- Closes one side of a lamp arm's elbow.
- Datum: midway between the two upper pivots, at (±22.5, 0). The lower pivots are at (±9.9, -28.3). z runs outward from the arm's mid-plane.
- It goes over a steel plate 2 mm thick, outer face at z = 12.5, within x = ±31.5 and y = -38 to 9. The plate has an M3 thread at (0, -10).
- Three pivots have rivet heads 1.5 mm high. The one at (-9.9, -28.3) has a hexagon bolt head, 8 across flats and 3.5 high, which must be kept from turning while the nut behind is adjusted.
- Links and their trim move beneath the plate, up to z = 10.2.
- Visible from all sides and wiped often.
- 20,000 a year.

The plate and four pivot heads need one smooth lid that stays out of the links' way. I mould it in ABS with a 1.5 mm wall. Its rim stops at z = 10.8, so it hides most of the plate's edge and still clears the moving trim by 0.6 mm.

The body is 54 mm wide and 17.5 mm high from the mid-plane, which just takes the bolt head. Over the upper pivots, where the plate is widest, two domed caps of 29 mm diameter rise to 19 mm. They cover the plate's corners and mark the joints.

A single M3 screw at the datum's thread holds the cover. Its sunk well stands on the plate, with 1.5 mm of plastic under the head, so the face isn't pulled in. Inside, a boss with a hexagonal socket grips the bolt head. The side walls have 1 degree of draft.

The model, in CadQuery:

```python
"""Near elbow cover."""

from math import cos, radians, sin, tan
import cadquery as cq

SPACING, ELBOW_TILT, CAP_SPAN = 31, 24, 45
SHEET = 2
INSIDE = 10.5  # from the middle to the side plates
CAP_R, CAP_W, JOINT_W, JOINT_WALL, ELBOW_SCREW = 14.5, 19, 17.5, 1.5, -10


def toward(point, length, angle):
    return (point[0] + length * cos(radians(angle)), point[1] + length * sin(radians(angle)))


ELBOW_LOW = toward((CAP_SPAN / 2, 0), SPACING, 270 - ELBOW_TILT)
ELBOW_HOLES = [(side * x, y) for x, y in ((CAP_SPAN / 2, 0), ELBOW_LOW) for side in (1, -1)]


def pegs(places, d, tip, root, draft=0.6):
    """Drafted bosses or cored holes: d across at the height tip, and wider toward root."""
    height = root - tip
    cone = cq.Solid.makeCone(d / 2, d / 2 + height * tan(radians(draft)), height)
    return (
        cq.Workplane("XY", origin=(0, 0, tip))
        .pushPoints(places)
        .eachpoint(lambda loc: cone.moved(loc), True)
    )


def friction_seat(body, place, floor):
    """In a joint cover: the socket that holds the bolt's head."""
    socket = cq.Workplane("XY", origin=(0, 0, floor - 3)).moveTo(*place).polygon(6, 2 * 4.75).extrude(3.1)
    return body.union(pegs([place], 12, floor - 2.5, floor + 0.5)).cut(socket)


def screw_well(body, place, plate, face):
    """In a joint cover: the sunk seat of its middle screw."""
    return (
        body.union(pegs([place], 9, plate, face - 0.5))
        .cut(pegs([place], 6.2, plate + JOINT_WALL, face + 3, 1))
        .cut(cq.Workplane("XY").moveTo(*place).circle(3.3 / 2).extrude(100, both=True))
    )


def cap(wall):
    """The round, domed cap over a pivot, or with a wall the room inside it."""
    r, rim, top = CAP_R - wall, INSIDE + 0.3, CAP_W - wall
    shoulder, crown = (r - 0.15, top - 0.6), (r / 2, top)
    profile = cq.Sketch().polygon([(0, rim), (r, rim), shoulder, crown, (0, top), (0, rim)])
    if not wall:
        for corner, radius in ((shoulder, 2), (crown, 40)):
            profile = profile.reset().vertices(cq.NearestToPointSelector((*corner, 0))).fillet(radius)
    return cq.Workplane("XZ").placeSketch(profile.reset()).revolve(360, (0, 0, 0), (0, 1, 0))


def elbow_body(wall):
    half, low, top = 27 - wall, wall - 46, 12 - wall
    outline = (
        cq.Sketch()
        .push([(0, (low + top) / 2)])
        .rect(2 * half, top - low)
        .reset()
        .vertices("<Y")
        .fillet(18 - wall)
        .reset()
        .vertices(">Y")
        .fillet(9)
        .reset()
    )
    body = (
        cq.Workplane("XY", origin=(0, 0, INSIDE + 0.3))
        .placeSketch(outline)
        .extrude(JOINT_W - wall - INSIDE - 0.3, taper=1)
        .faces(">Z")
        .edges()
        .fillet(2 - wall)
    )
    for x, y in ELBOW_HOLES[:2]:
        body = body.union(cap(wall).translate((x, y, 0)))
    return body


cover = elbow_body(0).cut(elbow_body(JOINT_WALL))
cover = screw_well(cover, (0, ELBOW_SCREW), INSIDE + SHEET, JOINT_W)
cover = cover.cut(pegs(ELBOW_HOLES[:2], 1.6, CAP_W - 0.3, CAP_W + 1, 30))  # the dimple in each cap
cover = friction_seat(cover, ELBOW_HOLES[3], JOINT_W - JOINT_WALL)

result = cover
```
